- Closes the hollow foot of a robot's base from below, so that about 3 kg of slack cable rests inside and the robot can be set down on its foot.
- Datum: centre of the foot, x forward, heights from its mounting face.
- Recess: eight-sided, 777 mm across its main sides, whose corners lie at ±269 mm.
- A cable channel 135 mm wide runs to the rear, to x −422.
- Standing in the recess, close to its wall or in it: eight 76 mm bosses at (±345, ±255) and (±255, ±345), two of 50 mm at (0, ±392).
- Seats: seven 22 mm bosses with M6 threads, 10 mm up, on a 350 mm radius at 0, 60, 106, 160, 200, 254 and 300°.
- Nothing may reach the mounting face.
- Dusty hall; 300 a year.

Only cable rests on this plate, so thin sheet will do. Height decides the thickness: below the seats there are 10 mm, an M6 cap head takes 6, and 2 mm of sheet leaves the heads 2 mm above the mounting face.

It is laser cut from DC01 steel, because the outline is all curves and notches and needs no tool. Paint keeps rust away.

The edge follows the recess with about 3.5 mm to spare, since the wall is cast and drafted. Notches pass each boss at 4 mm and widen outward, so no thin slivers are left between boss and wall. A tongue 128 mm wide covers the cable channel and stops 1 mm short of its end.

Seven 6.6 mm holes match the seats.

CAD program (FreeCAD, mm):

```python
"""Floor plate. x and y are the foot's; z = 0 is the plate's underside, 8 mm above the mounting face."""

import math
import FreeCAD as App
import Part
from FreeCAD import Vector


def polar(radius, angle, centre=(0, 0)):
    return centre[0] + radius * math.cos(math.radians(angle)), centre[1] + radius * math.sin(math.radians(angle))


def corners(u, v, centre=(0, 0)):
    return [(centre[0] + i * u, centre[1] + j * v) for i, j in ((1, 1), (-1, 1), (-1, -1), (1, -1))]


BASE_WIDTH, BASE_CORNER = 830, 135
BASE_BOLTS = corners(345, 255) + corners(255, 345)
BASE_PINS = [(0, 392), (0, -392)]
FOOT_RIM, BOLT_BOSS, PIN_BOSS = 26, 76, 50
BASE_RIBS = [0, 60, 106, 254, 300]
FLOOR_THICK = 2
FLOOR_GAP = 4
CABLE_CHANNEL = 136
FLOOR_SCREWS = [polar(350, angle) for angle in (*BASE_RIBS, 160, 200)]
BOX_FACE = -422
CLEAR = {3: 3.4, 4: 4.5, 5: 5.5, 6: 6.6, 8: 9, 10: 11, 12: 13.5, 16: 17.5, 24: 26}


def pad(width, height, radius, at=(0, 0)):
    box = Part.makeBox(width, height, FLOOR_THICK, Vector(at[0] - width / 2, at[1] - height / 2, 0))
    return box.makeFillet(radius, [e for e in box.Edges if abs(e.Length - FLOOR_THICK) < 1e-6])


def wrap(circles, inset=0):
    """The outline of a band laid anticlockwise round circles (u, v, radius)."""
    circles = [(Vector(u, v, 0), r - inset) for u, v, r in circles]
    normals = [math.degrees(math.atan2((b - a).y, (b - a).x) - math.acos((p - q) / (b - a).Length)) for (a, p), (b, q) in zip(circles, circles[1:] + circles[:1])]
    edges = []
    for k, (centre, r) in enumerate(circles):
        sweep = (normals[k] - normals[k - 1]) % 360
        start, middle, end = (centre + Vector(*polar(r, normals[k - 1] + sweep * f), 0) for f in (0, 0.5, 1))
        edges.append(Part.Arc(start, middle, end).toShape())
        following, s = circles[(k + 1) % len(circles)]
        edges.append(Part.LineSegment(end, following + Vector(*polar(s, normals[k]), 0)).toShape())
    return Part.Face(Part.Wire(edges))


def foot_outline(inset):
    half = BASE_WIDTH / 2 - inset
    short = half - BASE_CORNER + 0.6 * inset
    points = [Vector(i * u, j * v, 0) for i, j in ((1, 1), (-1, 1), (-1, -1), (1, -1)) for u, v in ((half, short), (short, half))[::i * j]]
    return Part.Face(Part.makePolygon(points + points[:1]))


up = Vector(0, 0, FLOOR_THICK)
part = foot_outline(FOOT_RIM + FLOOR_GAP).extrude(up)
part = part.fuse(pad(80, CABLE_CHANNEL - 2 * FLOOR_GAP, 4, (BOX_FACE + 41, 0))).removeSplitter()

for diameter, places in ((BOLT_BOSS, BASE_BOLTS), (PIN_BOSS, BASE_PINS)):
    for u, v in places:
        part = part.cut(wrap([(u, v, diameter / 2), (1.3 * u, 1.3 * v, diameter)], -FLOOR_GAP).extrude(up))

for u, v in FLOOR_SCREWS:
    part = part.cut(Part.makeCylinder(CLEAR[6] / 2, FLOOR_THICK, Vector(u, v, 0)))

result = part.removeSplitter()
Part.show(result)
```
